- The finger grip that turns a guitar's tuning worm.
- Datum: its seat, a brass ring 7 mm across, on the worm's axis.
- The worm ends in a 3.5 mm square that stands 4.7 mm beyond the seat, tapped M2 in its end. An M2 x 14 screw with a 4 mm head holds the button from outside.
- Tuning takes up to 120 N mm, with no more than 10 N from each finger.
- The next worm is 35 mm away, and its button turns too. The head's back face is 6.5 mm below the seat.
- Touched by damp fingers; it should feel warm and have no sharp edges.
- Six per guitar, 144 a year.

Finger force sets the length. At 23.5 mm long, the grip lets finger and thumb press about 20 mm apart, and 120 / 20 = 6 N each. Two neighbours at 35 mm pitch still pass each other with 11.5 mm to spare.

Acetal is warm to the touch, unharmed by sweat and easy to mill. At 144 a year I mill it from sheet and broach the socket; a mould wouldn't pay.

Seen from the end it is a lens, 8 mm thick in the middle for the socket and 3.5 mm at the tips for the fingers. From the side it is 15 mm high with 6 mm corners. The edges all round the two curved faces are rounded to 0.5 mm: they lie just where the fingers press, and left sharp they would miss the brief. That leaves 8 - 2 x 0.5 = 7 mm of flat in the middle, enough for the ring.

The square socket has 0.05 mm of play and is 5 mm deep, so the button seats on the ring before the worm's end touches. A round relief goes 1.5 mm deeper, as room for the broach's chips. The screw passes through a 2.2 mm hole and has 3.7 mm of thread in the worm.

The part in FreeCAD (millimetres):

```python
"""Button. A lens seen from the end, an oval from the side; Z = 0 seats on the ferrule."""

import FreeCAD as App
import Part
from FreeCAD import Vector

PLAY = 0.05
SHANK_SQUARE = 3.5
BUTTON_L = 23.5
BUTTON_T = 8
BUTTON_TIP = 3.5
BUTTON_H = 15
BUTTON_R = 6
EDGE_R = 0.5  # where the fingers press; leaves 7 mm of flat for the ferrule
SOCKET_H = 5
BUTTON_HOLE_D = 2.2
CHIP_ROOM = 1.5

x, y = BUTTON_L / 2, BUTTON_TIP / 2
outline = Part.Wire([
    Part.Arc(Vector(-x, y, 0), Vector(0, BUTTON_T / 2, 0), Vector(x, y, 0)).toShape(),
    Part.LineSegment(Vector(x, y, 0), Vector(x, -y, 0)).toShape(),
    Part.Arc(Vector(x, -y, 0), Vector(0, -BUTTON_T / 2, 0), Vector(-x, -y, 0)).toShape(),
    Part.LineSegment(Vector(-x, -y, 0), Vector(-x, y, 0)).toShape(),
])
lens = Part.Face(outline).extrude(Vector(0, 0, BUTTON_H))

oval_l = BUTTON_L - 0.1
oval = Part.makeBox(
    oval_l, 2 * BUTTON_T, BUTTON_H, Vector(-oval_l / 2, -BUTTON_T, 0)
)
# the four edges along Y are centred on y = 0
oval = oval.makeFillet(
    BUTTON_R, [e for e in oval.Edges if abs(e.CenterOfMass.y) < 0.001]
)

side = SHANK_SQUARE + PLAY
socket = Part.makeBox(side, side, SOCKET_H, Vector(-side / 2, -side / 2, 0))
chip_room = Part.makeCylinder(SHANK_SQUARE / 2, SOCKET_H + CHIP_ROOM)
hole = Part.makeCylinder(BUTTON_HOLE_D / 2, BUTTON_H)

body = lens.common(oval).Solids[0]
# all round both curved faces
rims = [e for e in body.Edges if abs(e.CenterOfMass.y) > 0.001]
result = body.makeFillet(EDGE_R, rims).cut(socket).cut(chip_room).cut(hole)

Part.show(result)
```
